We need lift high up in an underwater robot, in the corners between each vertical thruster and the shell round it. One block goes in each of four corners, 240 a year; at best one shape fits them all, though neighbouring corners are mirror images.

Datum: the thruster's axis, at the flat underside of the shell's collar, a ring 105 across round the duct, to which the block is bonded; x outboard, y toward the robot's end, z up, mm. The duct is 100 across. Its mounting pad, 20 wide, runs inboard along y 0. The shell's inside lies at x 65.5 and y 61.5, with a corner of radius 62.5. Other parts begin at x −60, at y −14 and at z −38.

Each block should lift at least 80 g in sea water, and keep its volume at 30 m. It carries no other load.

A straight-sided block is the same when turned over, so one shape serves left and right corners. That settles the form: a prism 37.5 mm high, milled from a slab of rigid closed-cell foam that is taped down. Soft foam would shrink at 3 bar and lose its lift.

The outline follows the room. It reaches x 65 and y 61 with a corner of 62 mm radius, and a bite of 50.5 mm radius leaves 0.5 mm round the duct. Between duct and shell the foam is at least 10 mm thick, enough to handle. Inboard it ends at x −55, and its edge slopes to pass the mounting pad by about 1 mm or more. On the other side it ends at y −12.

The area is about 2,600 mm², so the volume is 98 cm³. At 60 kg/m³ it lifts 98 × (1.025 − 0.06) = 95 g. The flat top meets the collar on a strip only 2 mm wide. That is enough, since in water the lift presses the block up against it.

CAD program (build123d, mm):

```python
"""Corner foam. Lies round a vertical thruster, under the shell.

x and y run from the robot's middle, so the duct's axis is at (144, 80); z = 0 is the block's underside, and the collar's underside is at z = 37.5.
"""

from build123d import *

WELL_X, WELL_Y, WELL_Z = 144, 80, 184  # mouths of the vertical thrusters
NOZZLE_R = 50
PAD_W = 20
SHELL_IN = 86
SIDE_FOAM = (202.5, 66, 181.5)
CORNER_FOAM, CORNER_FOAM_Z, COLLAR_H = (209, 141, 62), 134.5, 12  # outboard x, end y, corner radius; its underside; the wells' collars, under which it is glued

(x, y, radius), inner, near = CORNER_FOAM, SHELL_IN + 3, SIDE_FOAM[1] + 2
with BuildPart() as foam:
    with BuildSketch() as plan:
        Polygon((inner, WELL_Y + PAD_W / 2 + 2), (WELL_X, WELL_Y), (WELL_X, near), (x, near), (x, y), (inner, y), align=None)
        fillet(plan.vertices().sort_by_distance((x, y, 0))[0], radius)
        with Locations((WELL_X, WELL_Y)):
            Circle(NOZZLE_R + 0.5, mode=Mode.SUBTRACT)
    extrude(amount=WELL_Z - COLLAR_H - CORNER_FOAM_Z, dir=(0, 0, 1))

result = foam.part
```
